The front of a two-wheeled classroom robot rests on one idle roller with a fixed crosswise axis. It rolls when the robot drives straight and is dragged sideways in every turn, so it should resist that as little as possible. Load is up to 2.2 N, on tables and smooth floors.

Datum: the middle of the roller's axis, 5.5 mm above the floor.

- **Holder:** two acetal cheeks, 3 mm thick, inner faces 21.6 mm apart. Each has a round seat of 3.2 mm above a springy 2.0 mm throat, whose mouth opens downward and flares to 3.2 mm.
- **Above:** the holder's base, 5.9 mm up.
- **Behind:** two bosses of 4.9 mm diameter, centred 7.5 mm back and 7.5 mm to each side, reaching down to 0.9 mm above the axis.

Quantity: 3,000 a year.

Sideways sliding decides the material: HDPE is slippery, tough and cheap to mould.

The axis height fixes the diameter at 11 mm in the middle. A straight cylinder of that size would foul the bosses, whose fronts are 5.05 mm behind the axis. I therefore make a barrel that falls to 7 mm at its ends. It clears them by about 0.7 mm and touches the floor only near the middle, so no end corner digs in during a turn.

The barrel is 21 mm long, with 0.3 mm of play to each cheek. Stubs of 3 mm turn freely in the 3.2 mm seats. They snap in crosswise from below, and the flared mouths guide them to the throats.

A solid 11 mm barrel would sink as it cools. Pockets on both sides of a 3.4 mm running band leave a cross of 1.8 mm ribs. The mould parts through the axis and is gated in the end of a stub, away from the running surface.

CAD program (CadQuery, mm):

```python
"""Roller. A barrel about X, parted at Z = 0 and cored out to four ribs on each side of the band that it runs on."""

from math import radians, tan
import cadquery as cq

DRAFT, ROOT_R, EDGE = 1, 0.4, 0.3  # mould draft in degrees; blend at the root of a moulded wall; chamfer on the stubs' ends
ROLLER_D = 11
ROLLER_END_D = 7
ROLLER_L = 21
STUB_D = 3
STUB_L = 3.2
ROLLER_BAND, ROLLER_RIB = 3.4, 1.8

half, end, stub = ROLLER_L / 2, ROLLER_L / 2 + STUB_L, STUB_D / 2
lean, pocket_l = (ROLLER_END_D - STUB_D) / 2 * tan(radians(DRAFT)), half - ROLLER_BAND / 2 - ROLLER_RIB

roller = (
    cq.Workplane("XY")
    .moveTo(lean - half, ROLLER_END_D / 2)
    .threePointArc((0, ROLLER_D / 2), (half - lean, ROLLER_END_D / 2))
    .lineTo(half, stub)
    .lineTo(end - EDGE, stub)
    .lineTo(end, stub - EDGE)
    .lineTo(end, 0)
    .lineTo(-end, 0)
    .lineTo(-end, stub - EDGE)
    .lineTo(EDGE - end, stub)
    .lineTo(-half, stub)
    .close()
    .revolve(360, (0, 0, 0), (1, 0, 0))
)

pocket_sketch = (
    cq.Sketch()
    .rarray(ROLLER_BAND + pocket_l, ROLLER_RIB + ROLLER_D / 2, 2, 2)
    .rect(pocket_l, ROLLER_D / 2)
    .reset()
    .vertices()
    .fillet(ROOT_R)
)
pockets = (
    cq.Workplane("XY")
    .workplane(offset=ROLLER_RIB / 2)
    .placeSketch(pocket_sketch)
    .extrude(ROLLER_D / 2, taper=-DRAFT)
)

result = roller.cut(pockets).cut(pockets.mirror("XY"))
```
